If its controller fails, a robot arm's turning base must stop at ±171 degrees. A striker under the turning part meets a fixed pin. The pin is soft and is renewed after a crash; the striker must survive.

- Datum: the turning axis and the underside of a steel flange, 142 mm in diameter.
- Fixing: M5 × 25 screws at radius 66 mm, at -45, -15, +15 and +45 degrees from the striker's middle. They pass through the 11 mm flange into threads that need 9 mm.
- Pin: at radius 68 mm, opposite the striker at mid-travel. Its tip is 11 mm below the flange and has two flats, 10 mm apart and parallel to the pin's radius, down to 19 mm below the flange.
- Room: radius 57.5 to 71 mm, where a seal's lip begins; 31 mm below the flange.
- Load: 3.3 kN at the drive's peak, 20 kN while the pin bends.
- Greased. 1,500 a year.

The striker has to outlast a pin that yields at 20 kN, so it is 42CrMo4 hardened to 40 HRC. Its curved foot with a raised tooth suits investment casting, with only the foot, screw seats and holes machined.

The foot is an arc from radius 58.5 to 70.5 mm, inside the seal's lip, and 10 mm high. Under the screw heads 5 mm remains: 5 + 11 leaves 9 mm of a 25 mm screw for the thread, and the heads end level with the foot.

The tooth reaches 18 mm below the flange and overlaps the pin by 7 mm. Its flanks spread by 9 degrees each side, the 180 - 171 that is left at the stop, so they land flat on the pin's flats. At its root it is about 10.3 mm thick and 12 mm deep. As the pin bends it leans away, and only the tooth's end still pushes on it, 8 mm from the root. Bending at the root is then 20,000 × 8 / 212 = 755 MPa, still within the hardened steel, which yields at about 1,100 MPa. A 1 mm radius eases the root.

The model, in build123d:

```python
"""The striker, or dog, of the turning axis S.

The turning axis is z, and z = 0 is the underside of the flange; +z points down from it. The tooth is on the -x side.
"""

import math
from collections import namedtuple
from functools import cache
from build123d import *

STOCK = 1.5
LEAD_IN = 0.5
CLEARANCE = {3: 3.4, 4: 4.5, 5: 5.5, 6: 6.6, 10: 12}
COUNTERBORE = {3: 6, 4: 8, 5: 9.5}
X = Vector(1, 0, 0)
Z = Vector(0, 0, 1)


def level(z):
    return Plane.XY.offset(z)


def polar(radius, degrees):
    return radius * math.cos(math.radians(degrees)), radius * math.sin(math.radians(degrees))


def tangents(chain):
    """The angle of the outward normal of the tangent from each circle to the next."""
    return [math.atan2(v - y, u - x) - math.acos((r - s) / math.hypot(u - x, v - y)) for (x, y, r), (u, v, s) in zip(chain, chain[1:] + chain[:1])]


def outline(plane, chain, inset=0.0, least=2):
    """The closed wire of a chain, moved inward by inset; a corner that would vanish keeps the least radius."""
    ways, arcs = tangents(chain), []
    for (x, y, r), come, go in zip(chain, ways[-1:] + ways, ways):
        turn = (go - come) % math.tau if r > 0 else -((come - go) % math.tau)
        middle, radius = come + turn / 2, r - inset
        if r > 0 and radius < min(r, least):
            back, radius = (min(r, least) - radius) / math.cos(turn / 2), min(r, least)
            x, y = x - back * math.cos(middle), y - back * math.sin(middle)
        arcs.append([plane.from_local_coords((x + radius * math.cos(a), y + radius * math.sin(a))) for a in (come, middle, go)])
    return Wire([e for arc, after in zip(arcs, arcs[1:] + arcs[:1]) for e in (Edge.make_three_point_arc(*arc), Edge.make_line(arc[2], after[0]))])


def oblong(x0, x1, y0, y1, r):
    return [(x0 + r, y0 + r, r), (x1 - r, y0 + r, r), (x1 - r, y1 - r, r), (x0 + r, y1 - r, r)]


def prism(planes, chain, *rows):
    """A straight-sided solid through rows of (place, inset)."""
    if len(rows) == 2 and rows[0][1] == rows[1][1]:
        return Solid.extrude(Face(outline(planes(rows[0][0]), chain, rows[0][1])), planes(rows[1][0]).origin - planes(rows[0][0]).origin)
    return Solid.make_loft([outline(planes(at), chain, inset) for at, inset in rows], ruled=True)


def slab(planes, chain, start, end, inset=0.0):
    return prism(planes, chain, (start, inset), (end, inset))


def spun(at, way, profile):
    """A solid of revolution from (radius, distance along way) points."""
    plane = Plane(at, z_dir=way)
    return Solid.revolve(Face(Wire.make_polygon([plane.from_local_coords((r, 0, z)) for r, z in profile])), 360, Axis(at, way))


def ring(pcd, count, start=None):
    return [polar(pcd / 2, (180 / count if start is None else start) + 360 * k / count) for k in range(count)]


def corners(x, y):
    return [(x, y), (-x, y), (-x, -y), (x, -y)]


def under(z, x=0, y=0):
    return Plane((x, y, z), X, -Z)


Screws = namedtuple("Screws", "plane points d length grip head", defaults=["ISO4762"])
Holes = namedtuple("Holes", "name plane points steps thread fit flat", defaults=[0, False, False])
Facing = namedtuple("Facing", "name plane chain height", defaults=[2 * STOCK])
Pocket = namedtuple("Pocket", "name plane chain height land", defaults=[2 * STOCK, 0])
Spigot = namedtuple("Spigot", "name plane d height tip", defaults=[0])  # tip is the height of an end that gets a lead-in
Keyseat = namedtuple("Keyseat", "name plane chain height")
Groove = namedtuple("Groove", "name plane d width depth")


def cleared(name, screws, plane, depth, sunk=0):
    return Holes(name, plane, screws.points, [(COUNTERBORE.get(screws.d), sunk)] * bool(sunk) + [(CLEARANCE[screws.d], depth)])


def machine(*features):
    """Cuts faces and holes into the part that is being built."""
    for feature in features:
        if isinstance(feature, (Facing, Pocket, Keyseat)):
            add(slab(feature.plane.offset, feature.chain, 0, feature.height), mode=Mode.SUBTRACT, clean=False)
            continue
        if isinstance(feature, Spigot):
            r = feature.d / 2
            end = [(r - LEAD_IN - feature.height + feature.tip, feature.height), (r, feature.tip - LEAD_IN)] if feature.tip else [(r, feature.height)]
            add(spun(feature.plane.origin, feature.plane.z_dir, [(r, 0), (r + 20, 0), (r + 20, feature.height), *end]), mode=Mode.SUBTRACT, clean=False)
            continue
        if isinstance(feature, Groove):
            add(spun(feature.plane.origin, feature.plane.z_dir, [(feature.d / 2 + r, z) for r, z in corners(feature.width / 2, feature.depth)]), mode=Mode.SUBTRACT, clean=False)
            continue
        tops = [-0.01] + [depth for _, depth in feature.steps]
        wall = [(d / 2, -z) for (d, depth), top in zip(feature.steps, tops) for z in (top, depth)]
        if feature.fit:
            wall[:1] = [(wall[0][0] + LEAD_IN + 0.01, 0.01), (wall[0][0], -LEAD_IN)]
        profile = [(0, 0.01), *wall, (0, wall[-1][1])]
        add([spun(feature.plane.from_local_coords(p), feature.plane.z_dir, profile) for p in feature.points], mode=Mode.SUBTRACT, clean=False)


DECK_TOP = 131
Reducer = namedtuple("Reducer", "size ratio torque peak od flange rear back body front cup out_d out_z bore shaft case_ring out_ring grams")
S_UNIT = Reducer(32, 50, 108, 216, 142, 11, 115, 12, 115, 41, 81, 97, 45, 52.4, 52, (132, 12, 5), (80, 12, 5), (2400, 520, 780))
S_SEAT = under(DECK_TOP - 3 + S_UNIT.out_z)
S_STOP = 171
STOP_FLATS = 10
DOG_INNER, DOG_OUTER, DOG_FOOT, DOG_GRIP, DOG_HEIGHT = 58.5, 70.5, 10, 5, 18  # the dog lies within the reducer's flange, and passes the S seal untouched
S_RING = ring(*S_UNIT.case_ring[:2], 135)
DOG_SCREWS = Screws(S_SEAT, S_RING[:4], 5, 25, S_UNIT.flange + DOG_GRIP)


@cache
def dog_skin():
    """A curved foot with a tooth whose flanks lie flat on the stop pin."""
    spread = math.radians(180 - S_STOP)
    apex = STOP_FLATS / 2 / math.sin(spread)
    with BuildPart() as skin:
        with BuildSketch(level(-STOCK)) as foot:
            SlotArc(CenterArc((0, 0), (DOG_INNER + DOG_OUTER) / 2, 133, 94, mode=Mode.PRIVATE), DOG_OUTER - DOG_INNER)
        extrude(amount=STOCK + DOG_FOOT, dir=Z)
        with BuildSketch(level(DOG_FOOT)):
            Polygon((-apex, 0), *[(-apex - DOG_OUTER, s * DOG_OUTER * math.tan(spread)) for s in (1, -1)], align=None)
            add(foot.sketch_local, mode=Mode.INTERSECT)
        extrude(amount=DOG_HEIGHT - DOG_FOOT, dir=Z)
        fillet(skin.edges().filter_by(GeomType.LINE).filter_by_position(Axis.Z, DOG_FOOT - 0.1, DOG_FOOT + 0.1), 1)
    return skin.part


DOG_CUTS = [Facing("foot", under(0), oblong(-75, -30, -60, 60, 1)),
            *[Pocket("screw seat", level(DOG_GRIP), [(x, y, COUNTERBORE[5] / 2), (1.1 * x, 1.1 * y, COUNTERBORE[5] / 2)], DOG_FOOT - DOG_GRIP + 0.1) for x, y in DOG_SCREWS.points],
            cleared("screws", DOG_SCREWS, level(DOG_GRIP), DOG_GRIP + 0.1)]

with BuildPart() as dog:
    add(dog_skin())
    machine(*DOG_CUTS)

result = dog.part
```
